Please design the piece that closes the floor and both end walls of an indoor switch box, 1,500 a year. It carries a 6.6 kg box and a 250 N handle pull into three feet under the floor.

Datum: floor underside, near wall's outer face, centreline (x, y, z in mm). Flat side walls, 305 long and 166.5 high, stand with inner faces at x ±88.5.

Floor:
- insulator shroud 123 x 28 at (0, 255), M5 bolts (-12, 279), (12, 231)
- 7.1 mm standoffs (±71, 128), (±71, 262)
- M5 earth bolts (55, 85), (79, 277.9), bare metal
- 4 mm pins (45.4, 68), (64.7, 68)
- 8 mm screw stems (60, 11), (60, 294), (-60, 294)

Near wall: 5.6 mm hinge knuckle, axis z 144.5; 6 mm rivets at x ±63.5, z 135.

Far wall (x, z), rising to 166.5: 6 mm pivot (-12, 118), 4 mm stop (-28, 119), 3 mm spring pin (-39, 84.5).

Floor and end walls are one strip of 1.5 mm DC01, laser-cut and bent. That leaves no seam where the floor meets the end walls, and every hole is cut in the flat from one datum. At 1,500 a year this needs no dedicated press die.

Laps 15 mm deep turn up along the floor and inward along both end walls. They give the side sheets a flat face for spot welds and stiffen the edges. The laps are mitred where they meet, and 4 mm reliefs at the corners let the bends form without tearing.

The near wall stops at 141.4 mm, 0.3 mm under the hinge knuckle; the far wall runs to 166.5 mm. The shroud opening is 124 x 29 mm, 0.5 mm clear all round. The screw stems get 9 mm holes, so they can find their threads in the duct. Powder coat follows welding, with the earth spots masked.

The part in OpenSCAD (millimetres):

```openscad
// Wrap. Near wall, floor and far wall in one, with laps for the sides.

$fn = 96;

BOX_W = 180;
BOX_L = 305;
BOX_H = 168;
SHEET = 1.5;
PLAY = 0.3;
M5_CLEAR = 5.5;
FLOOR = 60;  // the box's underside, above the tip of the guide finger
TOP = FLOOR + BOX_H;
WALL_X = BOX_W / 2 - SHEET;
WALL_H = BOX_H - SHEET;
LAP = 15;  // spot-welded flanges
KNUCKLE_D = 5.6;
HINGE_Z = TOP - 23.5;
HINGE_RIVET_X = 63.5;
HINGE_RIVET_DROP = 9.5;
HINGE_RIVET_D = 6;
FOOT_X = 70;
FOOT_Y = 11;
FOOT_W = 20;
FOOT_SCREW = 10;
FEET = [[FOOT_X, FOOT_Y, 0], [FOOT_X, BOX_L - FOOT_Y, 0], [-FOOT_X, BOX_L - FOOT_Y, 180]];  // x, y, angle
STEM_D = 8;
PITCH = 40;  // from pole to pole
FINGER_Y = 255;
FINGER_SCREW = 15;
SHROUD_W = 3 * PITCH + 3;
SHROUD_L = 28;
INSULATOR_BOLTS = [[-12, 24], [12, -24]];
STANDOFF_D = 7.1;
STANDOFFS = [for (x = [-71, 71], y = [128, 262]) [x, y]];
BAR_W = 12;
LUG_W = 15;
LUG_SCREW = -17;
EARTH = [55, 85];
EARTH_FINGER = [64, BOX_L - FOOT_Y - (FOOT_W + BAR_W + PLAY) / 2];  // under the floor, so it leads the phases; a bracket keeps it from turning
EARTH_BOLT = EARTH_FINGER + [FINGER_SCREW, 0];
TAIL_STOP = 16;
TAIL_EYE = [27, -3];
PIN_D = 4;
PIVOT_SPIGOT = 6;
PIN_NECK = 2.8;
SPIGOT_D = 3;
SPRING_WIRE = 0.7;
SPRING_FITTED_LENGTH = 34;
LOOP_PAST = (PIN_NECK + SPRING_WIRE) / 2;
HOOK_Z = FLOOR + 118;
HOOK_SWING = 7;
HOOK_OFF = 12;  // the pivot lies under the nose, so that a pull on the cover cannot cam it aside
EARTH_KEYS = [for (way = [-1, 1]) EARTH + [way * (LUG_W + PIN_D + PLAY) / 2, LUG_SCREW]];  // two pins flank the earth lug

// Where the stop pin and the spring's anchor stand, on the far wall.
HOOK_PIVOT = [-HOOK_OFF, HOOK_Z - FLOOR];
HOOK_STOP = HOOK_PIVOT + TAIL_STOP * [-cos(HOOK_SWING / 2), sin(HOOK_SWING / 2)];
HOOK_ANCHOR = HOOK_PIVOT + [-TAIL_EYE[0], TAIL_EYE[1] + 2 * LOOP_PAST - SPRING_FITTED_LENGTH];

flat = WALL_X - 2 * SHEET;
near_h = HINGE_Z - FLOOR - KNUCKLE_D / 2 - PLAY;
bend = 2 * SHEET;  // outer radius
eps = 0.01;

function arc(centre, r, from, to, steps = 24) =
    [for (i = [0 : steps]) let (a = from + (to - from) * i / steps) centre + r * [cos(a), sin(a)]];

// Section of a bent strip: a base of width w with a leg at each end.
module bent(w, left, right) {
    a = [bend, bend];
    b = [w - bend, bend];
    polygon(concat(
        [[0, left]],
        arc(a, bend, 180, 270),
        arc(b, bend, 270, 360),
        [[w, right], [w - SHEET, right]],
        arc(b, bend - SHEET, 360, 270),
        arc(a, bend - SHEET, 270, 180),
        [[SHEET, left]]
    ));
}

module laps() {
    translate([-WALL_X, 0]) bent(2 * WALL_X, LAP, LAP);
}

module rounds(d, places) {
    for (p = places) translate(p) circle(d = d);
}

module rounded_rectangle(w, l, r) {
    offset(r = r) square([w - 2 * r, l - 2 * r], center = true);
}

module sheet() {
    rotate([90, 0, 90])
        linear_extrude(2 * flat, center = true)
            bent(BOX_L, near_h, WALL_H);
    translate([0, 0, 2 * SHEET])
        linear_extrude(near_h - 2 * SHEET) laps();
    translate([0, BOX_L, 2 * SHEET])
        rotate([0, 0, 180])
            linear_extrude(WALL_H - 2 * SHEET) laps();
    translate([0, BOX_L - 2 * SHEET, 0])
        rotate([90, 0, 0])
            linear_extrude(BOX_L - 4 * SHEET) laps();
}

module mitres() {
    translate([flat, 0, 0])
        rotate([90, 0, 90])
            linear_extrude(2 * SHEET + eps) {
                rotate(45) square([4 * LAP, sqrt(2)], center = true);
                translate([BOX_L, 0]) rotate(-45) square([4 * LAP, sqrt(2)], center = true);
                for (y = [0, BOX_L])
                    translate([y, 0]) square(4 * SHEET + 2, center = true);
            }
}

module floor_holes() {
    translate([0, FINGER_Y]) {
        rounded_rectangle(SHROUD_W + 1, SHROUD_L + 1, 3);
        rounds(M5_CLEAR, INSULATOR_BOLTS);
    }
    rounds(STANDOFF_D, STANDOFFS);
    rounds(M5_CLEAR, [EARTH, EARTH_BOLT]);
    rounds(PIN_D, EARTH_KEYS);
    rounds(STEM_D + 1, [for (f = FEET) [f[0], f[1]] - FOOT_SCREW * [cos(f[2]), sin(f[2])]]);
}

module near_holes() {
    rounds(HINGE_RIVET_D + 0.2, [for (s = [-1, 1]) [s * HINGE_RIVET_X, HINGE_Z - FLOOR - HINGE_RIVET_DROP]]);
}

module far_holes() {
    rounds(PIVOT_SPIGOT + 0.1, [HOOK_PIVOT]);
    rounds(PIN_D, [HOOK_STOP]);
    rounds(SPIGOT_D + 0.1, [HOOK_ANCHOR]);
}

difference() {
    sheet();
    mitres();
    mirror([1, 0, 0]) mitres();
    translate([0, 0, -eps])
        linear_extrude(SHEET + 2 * eps) floor_holes();
    translate([0, SHEET + eps, 0])
        rotate([90, 0, 0])
            linear_extrude(SHEET + 2 * eps) near_holes();
    translate([0, BOX_L + eps, 0])
        rotate([90, 0, 0])
            linear_extrude(SHEET + 2 * eps) far_holes();
}
```
